Design one half of a delivery robot's cargo floor; two identical halves meet in the middle. Each carries 250 N, spread out, and must lift out through a side opening 682 wide to uncover the chassis.

Datum: the robot's middle, at the height of the supports.

- Side sills: webs at x ±184.4, with ledges reaching in to x ±174 at height 0 and M3 threads at x ±177.5, y 30 and 240.
- End wall: inner face at y 345, with M5 nuts at x ±90 and ±172, height 19.2.
- Four props, 7 across, at x ±57, y 108 and 190, height 0.

Foam strips will close gaps of about 2 mm at the sills and at the middle seam. Below the seam 40 mm is free. Spills and mopping are normal. 80 a year.

A floor in one piece would be 690 mm long and couldn't lift flat through a 682 mm opening, hence the halves. Each is laser-cut from 1.9 mm 5052 sheet, bent and powder coated. The sheet bends without cracking and needs no tool at 80 a year.

The panel is 344 x 364.8 mm, which leaves 2 mm at each sill and 1 mm to the seam's middle. It rests on the ledges and props, so across the props no free span is more than 117 mm.

At the end wall it turns up 29 mm, which takes the four M5 screws and keeps spills off the joint. At the seam, where nothing else holds the edge between the ledges, a flange turns 15 mm down and stiffens it. That flange is 320 mm long and so ends 14 mm short of each ledge. Cuts of 3 mm at its ends relieve the bend. Left open, they would be two slots of 3 x 7 mm beside the seam, which the foam strip doesn't reach and a loose mat doesn't seal, so spills would run through to the chassis. Both are therefore filled flush with neutral-cure silicone after coating, before the foam strip goes on. Tape across their mouths keeps the silicone off the face that the strip sticks to.

The model, in build123d:

```python
"""Cargo floor. One of two halves, which lift out over the sills and open the chassis; a loose rubber mat on top covers their seam.

x and y count from the robot's middle, but z from the ground: the supports, height 0 in the brief, are at z = 358.76.
"""

from build123d import *

SHEET = 1.9
DECK_T = 4.76
CLEAR = {3: 3.4, 4: 4.5, 5: 5.5, 6: 6.6, 8: 9}
TRIM_HOLE = 3.6  # coarse clearance for the M3 screws of the profiles
DECK_Z = 304
DECK_TOP = DECK_Z + DECK_T
PROP_L = 50
BODY_Y = 433
WALL_DEPTH = 88
WALL_Y = BODY_Y - WALL_DEPTH
CARGO_Z = DECK_TOP + PROP_L
SILL_WEB = 184.4
FLOOR_GAP = 2
CARGO_X = SILL_WEB - FLOOR_GAP
CARGO_SCREWS = [(x, y) for x in (-177.5, 177.5) for y in (30, 240)]  # of each half of the floor
CARGO_END_SCREWS, CARGO_END_Z, CARGO_FLANGE = (-172, -90, 90, 172), 378, (160, 15)
CUT = Mode.SUBTRACT
WAYS = {"X": (1, 0, 0), "Y": (0, 1, 0), "Z": (0, 0, 1)}


def across(axis, at=0):
    """The sketch plane square to an axis; its coordinates are the other two, in alphabetical order."""
    return {"X": Plane.YZ.offset(at), "Y": Plane.XZ.offset(-at), "Z": Plane.XY.offset(at)}[axis]


def outline(points):
    """A closed sketch through points; a third value rounds that corner."""
    area = sum(a[0] * b[1] - a[1] * b[0] for a, b in zip(points, [*points[1:], points[0]]))
    with BuildSketch() as sketch:
        Polygon(*[p[:2] for p in points[:: 1 if area > 0 else -1]], align=None)
        for x, y, radius in [p for p in points if len(p) > 2 and p[2]]:
            fillet(sketch.vertices().sort_by_distance((x, y, 0))[0], radius)
    return sketch.sketch


def oblong(u, v, r=0):
    """A rectangle between the limits u and v; a single number stands for minus to plus."""
    (u0, u1), (v0, v1) = [w if isinstance(w, tuple) else (-w, w) for w in (u, v)]
    return outline([(u0, v0, r), (u1, v0, r), (u1, v1, r), (u0, v1, r)])


def discs(places, d):
    with BuildSketch() as sketch:
        with Locations(*places):
            Circle(d / 2)
    return sketch.sketch


def prism(shape, axis, start, end, mode=Mode.ADD):
    """Extrudes a sketch or an outline along an axis, from start to end."""
    shape = outline(shape) if isinstance(shape, list) else shape
    return extrude(across(axis, start) * shape, amount=end - start, dir=WAYS[axis], mode=mode)


def holes(places, d, axis, start, end):
    return prism(discs(places, d), axis, start, end, CUT)


def folded(line, t):
    """The section of a sheet whose one face follows line and whose metal lies to its left, bent at an inside radius of t."""
    ways = [(Vector(b) - Vector(a)).normalized() for a, b in zip(line, line[1:])]
    near, far = [], []
    for point, before, after in zip(line, [ways[0], *ways], [*ways, ways[-1]]):
        turn, middle = before.cross(after).Z, (before + after) / (1 + before.dot(after))
        radii = (2 * t, t) if turn > 0.01 else (t, 2 * t) if turn < -0.01 else (0, 0)
        near.append((*point, radii[0]))
        far.append((point[0] - t * middle.Y, point[1] + t * middle.X, radii[1]))
    return near + far[::-1]


edge, (half, drop) = FLOOR_GAP / 2 + SHEET, CARGO_FLANGE
with BuildPart() as floor:
    prism(folded([(FLOOR_GAP / 2, CARGO_Z), (WALL_Y, CARGO_Z), (WALL_Y, CARGO_END_Z + 10)], SHEET), "X", -CARGO_X, CARGO_X)
    prism(oblong(half + 3, 8), "Z", CARGO_Z, CARGO_Z + SHEET, CUT)  # relief of the bend; the slot left at either end is filled with silicone after coating
    prism(folded([(edge, CARGO_Z - drop), (edge, CARGO_Z), (20, CARGO_Z)], SHEET), "X", -half, half)
    holes(CARGO_SCREWS, TRIM_HOLE, "Z", CARGO_Z, CARGO_Z + SHEET)
    holes([(x, CARGO_END_Z) for x in CARGO_END_SCREWS], CLEAR[5], "Y", -WALL_Y, WALL_Y)

result = floor.part
```
